- Conducts 630 A from a vacuum switching tube to a busbar terminal, holds the tube's fixed end and cools it. 25 kA flows for up to 4 s.
- Datum: tube axis x = y = 0; z = 0 is the plane of the seats, with the bracket above it.
- Tube: copper head 44 mm across, with an M12 thread. The closed contacts push it up with 2,440 N.
- Four M8 threads in the insulating housing, at x = ±32, y = ±46.
- Terminal: flat copper face at x = -60, axis at z = 26. Two M8 screws at (y, z) = (-19, 45) and (19, 7). Sideways force in a short circuit: 500 N.
- Room: a bore of 130 mm, with a channel 60 mm wide out to x = -60.5; 82 mm high.
- Cooling air rises through this bore and must get past.
- 6,000 a year.

This part is conductor, beam and radiator at once, which suits a casting. A356 aluminium is poured into a permanent die, worthwhile at 6,000 a year. Copper would weigh over three times as much. The bracket is silvered, so that its joints don't oxidise.

The deck is 10 mm thick at its screws. Between tube and terminal it offers over 900 mm², so 630 A gives at most 0.7 A/mm². The contacts' push bends it across the middle by about 1,220 N x 32 mm / (70 x 10² / 6 mm³) = 33 MPa, without counting the fins.

Four fins, 6 mm thick at the root, rise to z = 44. They stiffen the deck and stand in the rising air. The inner two start in front of the M12 screw, to leave room for its head. A bay of 23 mm radius at each side lets the air pass.

The pad for the terminal is 24 mm thick, enough for M8 threads 15 mm deep. Only the underside, the screws' seats, the pad's face and the holes are machined.

The part in build123d (millimetres):

```python
"""Upper bracket."""

import math
from functools import cache
from build123d import *

def polar(centre, radius, angle):
    return Vector(centre) + Vector(radius, 0).rotate(Axis.Z, angle)


def heading(start, end):
    return math.degrees(math.atan2(end.Y - start.Y, end.X - start.X))


ZERO = Vector(0, 0)
UNDER_FACE = (Align.CENTER, Align.CENTER, Align.MAX)
SIDES = (-1, 1)
DRILL_POINT = 140
TAP_RUN_OUT = 3
TERMINAL_Z = (230, 505)
BORE_R = 65
PAD_X, PAD_T, PAD_W, PAD_H = -60, 24, 58, 54
TERMINAL_SCREWS = [polar(ZERO, 27, a) for a in (135, 315)]  # (y, z) from the terminal's axis
COLUMNS = [polar(ZERO, 56, a) for a in (55, 125, 235, 305)]
COLUMN_Z = (248, 479)
BRACKET_T, CAST_STOCK, CAST_DRAFT, CAST_FILLET, SPOT_D, STEM_SPOT_D = 10, 1.5, 2, 2.5, 16, 30
FIN_Y, FIN_T, FIN_H = (7, 21), 6, 44
PITCH = {3: 0.5, 4: 0.7, 5: 0.8, 6: 1, 8: 1.25, 10: 1.5, 12: 1.75, 16: 2}
CLEAR = {3: 3.4, 4: 4.5, 5: 5.5, 6: 6.6, 8: 9, 10: 11, 12: 13.5}


def half_section(*points):
    """(radius, height) points of a turned piece."""
    with BuildSketch(Plane.XZ) as sketch:
        Polygon(*points, align=None)
    return sketch.sketch


def field(x0, x1, y0, y1, corner=0):
    with BuildSketch() as sketch:
        with Locations(((x0 + x1) / 2, (y0 + y1) / 2)):
            Rectangle(abs(x1 - x0), abs(y1 - y0))
        if corner:
            fillet(sketch.vertices(), corner)
    return sketch.sketch


def taper(start, r0, end, r1):
    """Two round ends and the tangents between them."""
    start, end = Vector(start), Vector(end)
    way, flank = heading(start, end), math.degrees(math.acos((r0 - r1) / (end - start).length))
    with BuildSketch() as sketch:
        with BuildLine():
            first = ThreePointArc(*(polar(start, r0, way + a) for a in (flank, 180, -flank)))
            second = ThreePointArc(*(polar(end, r1, way + a) for a in (-flank, 0, flank)))
            Line(first @ 1, second @ 0)
            Line(second @ 1, first @ 0)
        make_face()
    return sketch.sketch


def drafted(sketch, z0, z1, angle):
    """A sketch at height z0 that narrows toward z1."""
    with BuildPart() as block:
        extrude(Pos(0, 0, z0) * sketch, amount=abs(z1 - z0), taper=angle)
        if z1 < z0:
            mirror(about=Plane.XY.offset(z0), mode=Mode.REPLACE)
    return block.part


def core_size(thread):
    return round(thread - PITCH[thread], 1)


def point_length(d, angle=DRILL_POINT):
    return d / 2 / math.tan(math.radians(angle / 2))


def blind_hole(d, depth):
    """The room that a drill leaves under z = 0."""
    with BuildPart() as hole:
        revolve(half_section((0, 0), (d / 2, 0), (d / 2, -depth), (0, -depth - point_length(d))), Axis.Z)
    return hole.part


def tapped_hole(thread, depth):
    """A blind thread under z = 0, with its core drilled deeper."""
    with BuildPart() as hole:
        add(blind_hole(core_size(thread), depth + TAP_RUN_OUT * PITCH[thread]))
        Cylinder(thread / 2, depth, align=UNDER_FACE)
    return hole.part


def inside_corners(sketch):
    """The corners of an outline in which a mill leaves its radius."""
    face = sketch.faces()[0]
    edges = face.outer_wire().order_edges()
    places = [b @ 0 for a, b in zip(edges, edges[1:] + edges[:1]) if (b % 0 - a % 1).length > 0.01 and not face.is_inside(b @ 0 + (b % 0 - a % 1).normalized() / 20)]
    return [face.vertices().sort_by_distance(place)[0] for place in places]


def sharp_edges(part):
    sides = {}
    for face in part.faces():
        for edge in face.edges():
            sides.setdefault(edge, []).append(face.normal_at(edge @ 0.5))
    return [edge for edge, normals in sides.items() if normals[0].dot(normals[-1]) < 0.9]


def inside_edges(part):
    """The sharp inside corners of a solid."""
    return [edge for edge in sharp_edges(part) if edge.is_interior]


def deck_section():
    """A bracket's outline as cast, with the nose of its pad and a bay at each side for the cooling air."""
    with BuildSketch() as deck:
        Circle(BORE_R - 0.5)
        with Locations((0, -BORE_R), (0, BORE_R)):
            Circle(23, mode=Mode.SUBTRACT)
        fillet([v for v in deck.vertices() if abs(v.X) > 1 and abs(v.Y) > 1], 4)
        split(bisect_by=Plane.YZ.offset(PAD_X))
        add(field(PAD_X - 2 * CAST_STOCK, 0, 1 - PAD_W / 2, PAD_W / 2 - 1, 3))
        fillet(inside_corners(deck), 1.5)
    return deck.sketch


def pad_block(parting, end):
    """The pad that a terminal bolts to, from the die's parting to one end; the deck's outline trims it."""
    with BuildPart() as pad:
        add(drafted(field(PAD_X - PAD_T, PAD_X + PAD_T, -PAD_W / 2, PAD_W / 2, 4), parting, end, CAST_DRAFT))
        fillet(pad.edges().filter_by_position(Axis.Z, end - 0.1, end + 0.1), 1.5)
    return pad.part


def machined_bracket(casting, pad_z, screw_side):
    """Faces and taps the pad; drills the deck and spot-faces it from above (+1) or below (-1)."""
    with BuildPart() as bracket:
        add(casting)
        split(bisect_by=Plane.YZ.offset(PAD_X))
        with Locations(*[Location((PAD_X, p.X, pad_z + p.Y), (0, -90, 0)) for p in TERMINAL_SCREWS]):
            add(tapped_hole(8, 15), mode=Mode.SUBTRACT)
        with Locations(*COLUMNS):
            Hole(CLEAR[8] / 2)
        with BuildSketch(Plane.XY.offset(BRACKET_T * (screw_side > 0))):
            with Locations(*COLUMNS):
                Circle(SPOT_D / 2 + 1)
        extrude(amount=screw_side * BRACKET_T, mode=Mode.SUBTRACT)
    return bracket.part


@cache
def upper_casting():
    """Gravity die cast, parted under the deck. Its fins stiffen the deck and give the interrupter's heat to the rising air."""
    top, pad_top = BRACKET_T + 1, TERMINAL_Z[1] - COLUMN_Z[1] + PAD_H / 2
    with BuildPart() as casting:
        with Locations((0, 0, top)):
            Cylinder(2 * BORE_R, top + CAST_STOCK, align=UNDER_FACE)
        for y, start, end in zip(FIN_Y, (22, PAD_X + 14), (55, 50)):
            add([drafted(taper((start, s * y), FIN_T / 2, (end, s * y), FIN_T / 2), top, FIN_H, CAST_DRAFT) for s in SIDES])
        fillet(casting.edges().group_by(Axis.Z)[-1], 1.2)
        add(pad_block(-CAST_STOCK, pad_top))
        fillet([edge for edge in inside_edges(casting) if edge.center().Z > top + 1], CAST_FILLET)
        fillet(inside_edges(casting), CAST_FILLET - 0.5)
        add(drafted(deck_section(), -CAST_STOCK, pad_top + 1, CAST_DRAFT), mode=Mode.INTERSECT)
    return casting.part


@cache
def make_upper_bracket():
    """Bears on the columns and on the fixed stem with z = 0."""
    with BuildPart() as bracket:
        add(machined_bracket(upper_casting(), TERMINAL_Z[1] - COLUMN_Z[1], 1))
        split(bisect_by=Plane.XY)
        with Locations((0, 0, BRACKET_T + 1)):
            CounterBoreHole(CLEAR[12] / 2, STEM_SPOT_D / 2, 1)
    return bracket.part


result = make_upper_bracket()
```
